- Sits at each end of a pivot's bearing stack, between a taper bearing and a fork cheek. It passes on the clamping pull of the pivot pin's nut and closes the bearing against dirt.
- All distances run along the pin from the pivot's middle.
- Bearing: the inner ring's back face is at 17.75 mm. A loose shim, 20 × 28 mm, lies on it; it is picked from 1.0 to 1.5 mm thick, 1.3 as drawn.
- Fork cheek: inner face at 23 mm.
- Pin: Ø19.98 mm.
- The shaft head round the bearing has a bore of 46.98 mm that ends at 22 mm. It swings while the ring stays with the fork.
- An oiled felt strip, 2 × 2.75 mm, is available as the seal.
- Before the pin is in, ring and shim must stay in the bore by themselves.
- 240 are needed each year.

The ring has to fill the space from shim to cheek yet touch nothing that swings. It ends at 22.96 mm, 0.04 short of the cheek, so the fork slides over and the nut closes the rest.

Its outside is 46.4 mm, which leaves 0.29 mm all round in the head's bore. A groove of Ø42 × 2 mm holds the felt; the bore squeezes the 2.75 mm strip to 2.5, and that grip keeps the ring in place before the pin arrives.

A recess of Ø28.8 × 0.7 mm centres the shim. The other 0.6 mm of the shim stands out, so the ring's rim stays clear of the bearing's cage and outer ring. The bore of 20.1 mm passes the pin.

C45 bar suits it: every surface is round, so it is turned, recessed and grooved in one chucking, parted off and faced to length. The size that matters is the 3.91 mm from the recess's floor to the cheek end, which the nut clamps; the rim round the recess bears nothing.

The model, in CadQuery:

```python
"""Pin ring. Carries the nut's pull from the cheek to the shim in its recess. Its felt seals the rollers, and keeps ring, shim and cone in the head until the pin is in"""

import cadquery as cq

EDGE = 0.6  # lead-in on turned edges
B30204_T = 15.25
CUP_GAP = 5
PIN_D = 20
PIN_SHIM, RING_RECESS = (PIN_D, 28, 1.3), (28.8, 0.7)  # bore, outside, thickness as drawn; across, deep
RING_D, RING_PLAY = 46.4, 0.04
PIN_SHIM_AT = CUP_GAP / 2 + B30204_T
RING_SEAT = PIN_SHIM_AT + PIN_SHIM[2]
RING_AT = RING_SEAT - RING_RECESS[1]
FELT_SEAT = 42
FELT_Z = (19.3, 21.3)
FORK_GAP = 46

RING_FACE = FORK_GAP / 2 - RING_PLAY

ring = (
    cq.Workplane("XY")
    .workplane(offset=RING_AT)
    .circle(RING_D / 2)
    .circle((PIN_D + 0.1) / 2)
    .extrude(RING_FACE - RING_AT)
    .faces(">Z")
    .edges()
    .chamfer(EDGE)
    .faces("<Z")
    .edges(cq.selectors.RadiusNthSelector(-1))
    .chamfer(0.3)
)

recess = (
    cq.Workplane("XY")
    .workplane(offset=RING_AT)
    .circle(RING_RECESS[0] / 2)
    .extrude(RING_RECESS[1])
)

felt_groove = (
    cq.Workplane("XY")
    .workplane(offset=FELT_Z[0])
    .circle(RING_D / 2 + 1)
    .circle(FELT_SEAT / 2)
    .extrude(FELT_Z[1] - FELT_Z[0])
)

result = ring.cut(recess).cut(felt_groove)
```
